A servo moves a drone's aileron through a 2 mm steel pushrod with its end bent square. The horn on the aileron must put the rod's end 16 mm straight below the hinge axis, to match the servo's arm, over travel of 28° one way and 22° the other. The aileron is hollow ABS with a 0.8 mm wall. Its flat underside starts 5 mm below the hinge axis and runs aft, rising 2.6°; 9 mm along it there is a 3.3 mm hole for locating the horn. At stall the servo pulls the rod with 56 N. Free play here shows up as flutter, so keep it small. Two per aircraft makes 300 a year.

The rod's eye has to lie under the hinge, but the flat surface to fix to lies behind it. So the horn is a blade that leans forward from a foot. Sintered PA12 makes both in one piece and bonds to the aileron.

The foot is 10 × 20 × 1.2 mm. The pull acts about 11.6 mm below it: 56 × 11.6 = 650 N mm over a section modulus of 667 mm³, or 1.0 MPa in the glue. A 3 mm peg, 2 mm high, drops into the aileron's hole and keeps the horn in its place while the glue cures. Being round, it doesn't stop the horn from turning, and the rod binds in its eye beyond about 1.4° of skew (0.05 mm of play over 2 mm). So the foot's long sides are set square to the aileron's trailing edge before the glue grips.

The blade is 2 mm thick and widens from the eye to 17 mm at the foot, as the bending grows. The eye is 6 mm across. Its hole is reamed to 2.05 mm, because a sintered hole is too rough and uncertain for a joint that must have little play.

The model, in CadQuery:

```python
"""Aileron horn."""

import math
import cadquery as cq

LOWER = -1
RUNNING = 0.05  # of a pin in a reamed hole
TRAIL_EDGE = 1.6
AILERON_LENGTH = 526
AILERON_RISE = 2.3
SURFACE_CHORD, SURFACE_R = 42, 5  # ailerons and ruddervators are cut from one profile
AILERON_HORN = 150
LINK_ARM = 16
PUSHROD_D = 2
HORN_PEG, HORN_PEG_Y = 3, 9


def spot(place, *point):
    return (place * cq.Location(point)).toTuple()[0]


AILERON = (math.degrees(math.asin(AILERON_RISE / SURFACE_CHORD)), AILERON_LENGTH, AILERON_HORN)


def flank(surface, side):
    """The flat face from the round nose to the trailing edge, with its origin where it leaves the nose."""
    angle = math.degrees(math.atan2(TRAIL_EDGE / 2, SURFACE_CHORD) - math.asin(SURFACE_R / math.hypot(SURFACE_CHORD, TRAIL_EDGE / 2)))
    return cq.Location((0, 0, 0), (1, 0, 0), side * angle - surface[0]) * cq.Location((0, 0, side * SURFACE_R))


surface = AILERON

underside = flank(surface, LOWER)
heel, toe = (spot(underside, 0, y, -0.5)[1:] for y in (4, 21))

arm = (
    cq.Workplane("YZ")
    .polyline([(-2.4, 1.2 - LINK_ARM), (1.2, -2.4 - LINK_ARM), toe, heel])
    .close()
    .extrude(1, both=True)
    .moveTo(0, -LINK_ARM)
    .circle(3)
    .extrude(1, both=True)
    .moveTo(0, -LINK_ARM)
    .circle((PUSHROD_D + RUNNING) / 2)
    .cutBlind(2, both=True)
)

base = (
    cq.Workplane(cq.Plane(underside))
    .moveTo(0, 13)
    .rect(10, 20)
    .extrude(-1.2)
    .moveTo(0, HORN_PEG_Y)
    .circle(HORN_PEG / 2)
    .extrude(2)
)

result = arm.union(base)
```
